- Seals the joint between a servo motor's rear bracket and its encoder cover to IP67.
- Datum: shaft axis, with the cover's tower pointing up.
- Cover rim: a drum 80 mm inside and 85 outside, joined to a tower 42 mm wide outside and 36.6 inside. The tower's top is at 65; its inside reaches up to 61.5.
- The top of the tower carries a connector and must stay clear.
- Four lugs, 12 mm wide, with M4 screws on a 96 mm circle at 45°.
- Bracket: flat face with a 79.9 mm pilot that passes through the gasket.
- Faces 0.8 mm apart when closed.
- Oil, coolant and warmth from the motor; 6,000 a year.

A flat joint with a keyhole outline is a job for sheet and a steel-rule die; an O-ring groove would not fit in a rim 2.5 mm wide. NBR stands the oil.

The sheet is 1 mm thick, so a 0.8 mm joint squeezes it by 20%. Rubber alone can't hold the faces there: M4 screws at their usual torque, with some 3.5 kN each, crush it much further. So its four screw holes are 9 mm wide, not 4.5, each for a plain M4 washer 0.8 mm thick, which stops the lug against the bracket. The motor's parts list does not have these washers yet: four to a motor must be added. The holes begin 48 − 4.5 = 43.5 mm from the axis, where the strip round the drum ends, so they take nothing from the seal. The opening is 80.4 mm across, just clear of the pilot. The strip is 3.3 mm wide round the drum and 3.5 mm round the tower, and stands 1 mm outside the drum, so the rim stays covered to its outer edge even if the gasket lies a little off.

At the top it stops at 64.5 mm, below the connector's seat. It also runs under the four lugs, with 1.5 mm of rubber round each hole to keep the washer in its place; the washers bear the lugs right at the screws, so that tightening does not tilt them. The pilot centres it during assembly; with the bracket facing up, the washers are laid in the holes, and the screws go in last, through the cover.

CAD program (FreeCAD, mm):

```python
"""Cover gasket."""

import math
import FreeCAD as App
import Part
from FreeCAD import Vector

FRAME = 130
AXIS_H = FRAME / 2
GASKET_T = 1
COVER_PILOT_D = 80
COVER_SCREW_R = 48
COVER_D = 85
COVER_WALL = 3
TOWER_W = 42
CHANNEL_ROOF = 3.5
LUG_D = 12
STOP_D = 9  # a plain M4 washer in each screw hole stops the lug 0.8 from the bracket


def polar(r, angle):
    return r * math.cos(math.radians(angle)), r * math.sin(math.radians(angle))


def bolt_circle(r, count, start):
    return [polar(r, start + 360 * k / count) for k in range(count)]


COVER_SCREWS = bolt_circle(COVER_SCREW_R, 4, 45)


def keyhole(d, width, height):
    """The encoder's drum with the tower that carries its receptacle."""
    r, w = d / 2, width / 2
    top_r, root_r = 2.5, 6

    # root fillet, tangent to the drum and to the side of the tower
    cx = w + root_r
    cy = math.sqrt((r + root_r) ** 2 - cx ** 2)
    center = Vector(cx, cy, 0)
    to_center = center / (r + root_r)
    on_drum = to_center * r
    bisector = to_center + Vector(1, 0, 0)
    root_mid = center - bisector * (root_r / bisector.Length)
    on_side = Vector(w, cy, 0)

    # top corner fillet
    side_top = Vector(w, height - top_r, 0)
    dx, dy = polar(top_r, 45)
    top_mid = Vector(w - top_r + dx, height - top_r + dy, 0)
    top_end = Vector(w - top_r, height, 0)

    def left(p):
        return Vector(-p.x, p.y, 0)

    edges = [
        Part.Arc(on_drum, root_mid, on_side).toShape(),
        Part.LineSegment(on_side, side_top).toShape(),
        Part.Arc(side_top, top_mid, top_end).toShape(),
        Part.LineSegment(top_end, left(top_end)).toShape(),
        Part.Arc(left(top_end), left(top_mid), left(side_top)).toShape(),
        Part.LineSegment(left(side_top), left(on_side)).toShape(),
        Part.Arc(left(on_side), left(root_mid), left(on_drum)).toShape(),
        Part.Arc(left(on_drum), Vector(0, -r, 0), on_drum).toShape(),
    ]
    return Part.Face(Part.Wire(edges))


def slot(x1, x2, d):
    """A slot along x, with its end arcs centred at x1 and x2."""
    r = d / 2
    edges = [
        Part.LineSegment(Vector(x1, -r, 0), Vector(x2, -r, 0)).toShape(),
        Part.Arc(Vector(x2, -r, 0), Vector(x2 + r, 0, 0), Vector(x2, r, 0)).toShape(),
        Part.LineSegment(Vector(x2, r, 0), Vector(x1, r, 0)).toShape(),
        Part.Arc(Vector(x1, r, 0), Vector(x1 - r, 0, 0), Vector(x1, -r, 0)).toShape(),
    ]
    return Part.Face(Part.Wire(edges))


up = Vector(0, 0, GASKET_T)

gasket = keyhole(COVER_D + 2, TOWER_W + 1, AXIS_H - 0.5).extrude(up)
lug = slot(COVER_SCREW_R - 8, COVER_SCREW_R, LUG_D).extrude(up)
lugs = [lug.rotated(Vector(0, 0, 0), Vector(0, 0, 1), 45 + 90 * k) for k in range(4)]
gasket = gasket.fuse(lugs).removeSplitter()

opening = keyhole(COVER_PILOT_D + 0.4, TOWER_W - 2 * COVER_WALL, AXIS_H - CHANNEL_ROOF - 0.5)
gasket = gasket.cut(opening.extrude(up))
for x, y in COVER_SCREWS:
    gasket = gasket.cut(Part.makeCylinder(STOP_D / 2, GASKET_T, Vector(x, y, 0)))

result = gasket.removeSplitter()
Part.show(result)
```
